- Holds three motor leads beside the pads they are soldered to, so that vibration doesn't work on the joints.
- It stands on a round controller board in a drone's motor housing. Datum: the board's centre and upper face; x runs along the arm, y across it.
- Board screws M2.5 at x = ±21.1, y = 7.7 mm may be used.
- Pads at y = 21 mm, x = -9.3, 2.5 and 14.3 mm. The leads are 2.8 mm over their insulation and run from there toward y = 0.
- Low parts of the board lie between the two screws.
- Headroom: 11.4 mm, but 9.2 mm under two screw heads, 7.6 mm across, at x = ±12.7, y = 12.7 mm.
- The leads carry up to 50 V between them and 34 A; the blades shake the housing at 70 to 110 Hz.
- 1,200 a year.

The clamp touches three phases at once, so it has to insulate, and it stays beside warm leads without softening. Phenolic laminate does both. The profile is routed from 6 mm sheet, which makes the sheet's thickness the clamp's width along the leads.

It is a bridge on the two board screws. Each foot is 5.6 mm wide and 4 mm high, with a 2.9 mm hole drilled down through it. Between the feet the underside is 2.1 mm above the board, over the low parts.

Three holes of 2.8 mm, the leads' own size, lie 4.6 mm up at x = -7, 2.5 and 12 mm, close to straight ahead of the pads. The leads are threaded through before soldering. Only the middle rises to 7.2 mm, which leaves 1.2 mm over the leads and 2 mm under the nearer screw head. Inner corners are rounded 1.5 mm, so a router bit can cut them.

The model, in FreeCAD:

```python
"""Lead clamp, lying on its side: y is the height over the board, and z runs from the face toward the pads (y = 10.7 on the board) to the far face (y = 4.7)."""

import math
import FreeCAD as App
import Part
from FreeCAD import Vector

CLEAR = {2.5: 2.9, 3: 3.4, 4: 4.5}  # clearance holes by screw size
ESC_SCREW_R = 22.5
ESC_SCREW_ANGLES = (20, 160, 270)
PHASE_D = 2.8
CLAMP_T, CLAMP_FOOT, CLAMP_ARCH, CLAMP_H = 6, (5.6, 4), 2.1, 7.2  # a bridge on two of the board's screws takes the phase leads' weight off their pads
CLAMP_XS, CLAMP_Z, CLAMP_RIM = (-7, 2.5, 12), 4.6, 3.2


def sin(degrees):
    return math.sin(math.radians(degrees))


def cos(degrees):
    return math.cos(math.radians(degrees))


def polar(r, degrees):
    return r * cos(degrees), r * sin(degrees)


ESC_HOLES = [polar(ESC_SCREW_R, a) for a in ESC_SCREW_ANGLES]
CLAMP_X = ESC_HOLES[0][0]
end = CLAMP_X + CLAMP_FOOT[0] / 2


def clamp_flat():
    """The bridge as (x, height over the board)."""
    (foot, high), left, right = CLAMP_FOOT, CLAMP_XS[0] - CLAMP_RIM, CLAMP_XS[-1] + CLAMP_RIM
    arch = [(-end, high), (-end, 0), (foot - end, 0), (foot - end, CLAMP_ARCH)]
    points = arch + [(-x, y) for x, y in arch[::-1]] + [(right, high), (right, CLAMP_H), (left, CLAMP_H), (left, high)]
    return Part.Face(Part.makePolygon([Vector(x, y, 0) for x, y in points + points[:1]]))


clamp = clamp_flat().extrude(Vector(0, 0, CLAMP_T))
corners = [
    e for e in clamp.Edges
    if e.BoundBox.ZLength > CLAMP_T / 2 and abs(e.CenterOfMass.x) < end - 1 and e.CenterOfMass.y > 1
]
clamp = clamp.makeFillet(1.5, corners)

holes = [Part.makeCylinder(PHASE_D / 2, CLAMP_T + 2, Vector(x, CLAMP_Z, -1)) for x in CLAMP_XS]
holes += [
    Part.makeCylinder(CLEAR[2.5] / 2, CLAMP_H + 2, Vector(s * CLAMP_X, -1, CLAMP_T / 2), Vector(0, 1, 0))
    for s in (-1, 1)
]

result = clamp.cut(holes)
Part.show(result)
```
